- Takes the clamping force where a dish rack is bolted to a robot's hand, so that the thin hand shell is not squeezed.
- Datum: centre line of the steel tube inside the hand, 25 mm square with a 1.5 mm wall.
- Lower end: stands on the inside of the tube's bottom wall, 11 mm below the datum.
- Upper end: carries the rack's plate, 22 mm above the datum. The shell's top lies about 20 mm above it. The plate is 3 mm stainless steel 304, with a slot of 6.6 x 10.6 mm for the screw.
- An M6 screw runs through from below to a lock nut on top.
- Screw force about 5 kN; share of the loaded rack's weight 34 N.
- The holes in shell and tube top can be made to suit, but the tube is only 22 mm wide inside. The sleeve is glued into the shell's hole.
- Splashed with food, wiped daily.
- Four per robot: 480 a year.

Without a solid path the screw would pull the rack's plate down onto a plastic shell and crush the tube. This sleeve reaches from the tube's bottom wall to the plate: 11 + 22 = 33 mm. It stands about 2 mm proud of the shell, which then carries nothing.

The bore is 6.6 mm, clearance for M6. With 12 mm outside, the ring has 79 mm² of section, and 5 kN gives 63 MPa, easy for stainless steel 304, which yields at about 200 MPa. At the upper end the plate's slot leaves 52.5 mm² to bear, at 95 MPa, which is still easy. A larger sleeve would only ask for larger holes in the tube's top wall.

The sleeve is of stainless steel 304, like the plate. Aluminium does not rust, and would weigh 7 g instead of 21 g, but the exposed end touches the stainless plate, and salty food and water between the two would corrode the aluminium. The lower end stands on the steel tube, but inside the hand, where little water comes, and so small a piece of stainless steel hardly speeds the rust of so large a tube. The part is turned from bar and cut off, with no further features; length, square ends and a clean outside for the glue are all that matter.

The part in build123d (millimetres):

```python
"""Hand spacer, of stainless steel 304 like the plate on it. Its lower end lies on z = 0, and the tube's centre line at z = 11."""

from build123d import *

LOW = (Align.CENTER, Align.CENTER, Align.MIN)
CLEAR = {3: 3.4, 4: 4.5, 5: 5.5, 6: 6.6, 8: 9}  # clearance holes
WAIST_SPACER_D = 18
BAND_H = 43
ELBOW_Z = 952
CAP_SPACER = (10, 44)
SPACER_D = 12
CORE_TUBE = 25
CORE_WALL = 1.5
PALM_Z = ELBOW_Z + 22
BEARING_ID = 15
BEARING_OD = 32
BEARING_GAP = 5
SHOULDER_D = 19


def ring(outside, bore, length, edge=0):
    with BuildPart() as sleeve:
        Cylinder(outside / 2, length, align=LOW)
        Hole(bore / 2)
        if edge:
            chamfer(sleeve.edges().filter_by(GeomType.CIRCLE), edge)
    return sleeve.part


CORE_INSIDE = CORE_TUBE / 2 - CORE_WALL
SLEEVES = {"Hand spacer": (SPACER_D, CLEAR[6], PALM_Z - ELBOW_Z + CORE_INSIDE), "Waist spacer": (WAIST_SPACER_D, CLEAR[6], BAND_H), "Cap spacer": (CAP_SPACER[0], CLEAR[4], CAP_SPACER[1]),
           "Inner spacer": (SHOULDER_D, BEARING_ID + 0.1, BEARING_GAP), "Outer spacer": (BEARING_OD - 0.1, 27, BEARING_GAP)}

result = ring(*SLEEVES['Hand spacer'])
```
